A drone lands on two skids, on fields and forest tracks. This is the runner that touches the ground; the legs above belong to someone else.

From the runner's middle, along the direction of flight:

- Two legs of 35 mm tube, in toughened 42CrMo4, are welded on at ±350 mm. They come down at 70° to the ground, and their ends are cut to sit on a round tube of 35 mm.
- The aircraft lands at 400 kg. In a hard landing each leg pushes down with 7.85 kN.
- It may also come to rest with half its weight on one stone, midway between the legs.
- It must slide over turf and ruts forwards and backwards without digging in.
- Mud, water and ash are normal. A ribbed plastic plug closes each end of the runner, and the welded frame is painted.
- 60 runners a year.

A round tube suits the legs' cut ends and slides well, so I take S355 tube, 35 × 2 mm, which also welds easily. The legs' 42CrMo4 does not: it hardens beside the weld and may crack. So each joint must be preheated to about 250 °C, cooled slowly and then stress-relieved, below the heat at which the legs were tempered. Both ends are bent up by 42° on a 105 mm radius, three times the tube's diameter. A straight toe of 88 mm follows, which lifts the end's centre 86 mm. The runner is then about 1.37 m long and rides over ruts either way.

The stone sets the section. Half of 400 kg midway over 700 mm gives 1,962 × 0.7 / 4 = 343 N m, or 343,000 / 1,619 mm³ = 212 MPa, against a yield of 355. A quarter of the weight on one toe's end, 320 mm beyond the leg, gives 194 MPa.

On level ground a hard landing passes from leg to ground right under the weld. A hard landing on a stone between the legs would bend the runner; a section for that would weigh far more.

CAD program (FreeCAD, mm):

```python
"""Skid: x runs along it and y points up, from the middle of the straight tube's centre line."""

import math
import FreeCAD as App
import Part
from FreeCAD import Vector


def sin(degrees):
    return math.sin(math.radians(degrees))


def cos(degrees):
    return math.cos(math.radians(degrees))


def tan(degrees):
    return math.tan(math.radians(degrees))


SKID_D = 35
SKID_WALL = 2
SKID_BEND_R = 105
SKID_FLAT, SKID_RISE, SKID_TOE = 1070, 42, 88


def bow_end(flat, angle, leg):
    """Where the centre line of the runner's +x toe ends; leg is the toe's straight length."""
    run = SKID_BEND_R * tan(angle / 2)
    return (flat / 2 + run + (run + leg) * cos(angle), (run + leg) * sin(angle))


def bend_point(flat, angle):
    """The point on the centre line of the +x bend where it has risen to angle."""
    return (flat / 2 + SKID_BEND_R * sin(angle), SKID_BEND_R * (1 - cos(angle)))


flat = SKID_FLAT
angle = SKID_RISE
leg = SKID_TOE
wall = SKID_WALL

# centre line points of the +x half, from the toe's end to the flat
half = [
    Vector(*bow_end(flat, angle, leg), 0),
    Vector(*bend_point(flat, angle), 0),
    Vector(*bend_point(flat, angle / 2), 0),
    Vector(flat / 2, 0, 0),
]
other = [Vector(-p.x, p.y, 0) for p in half]

path = Part.Wire([
    Part.LineSegment(half[0], half[1]).toShape(),
    Part.Arc(half[1], half[2], half[3]).toShape(),
    Part.LineSegment(half[3], other[3]).toShape(),
    Part.Arc(other[3], other[2], other[1]).toShape(),
    Part.LineSegment(other[1], other[0]).toShape(),
])


def rod(radius):
    """A solid round bar along the centre line."""
    circle = Part.Circle(half[0], half[1] - half[0], radius)
    return path.makePipeShell([Part.Wire(circle.toShape())], True, False)


tube = rod(SKID_D / 2).cut(rod(SKID_D / 2 - wall))

result = tube
Part.show(result)
```
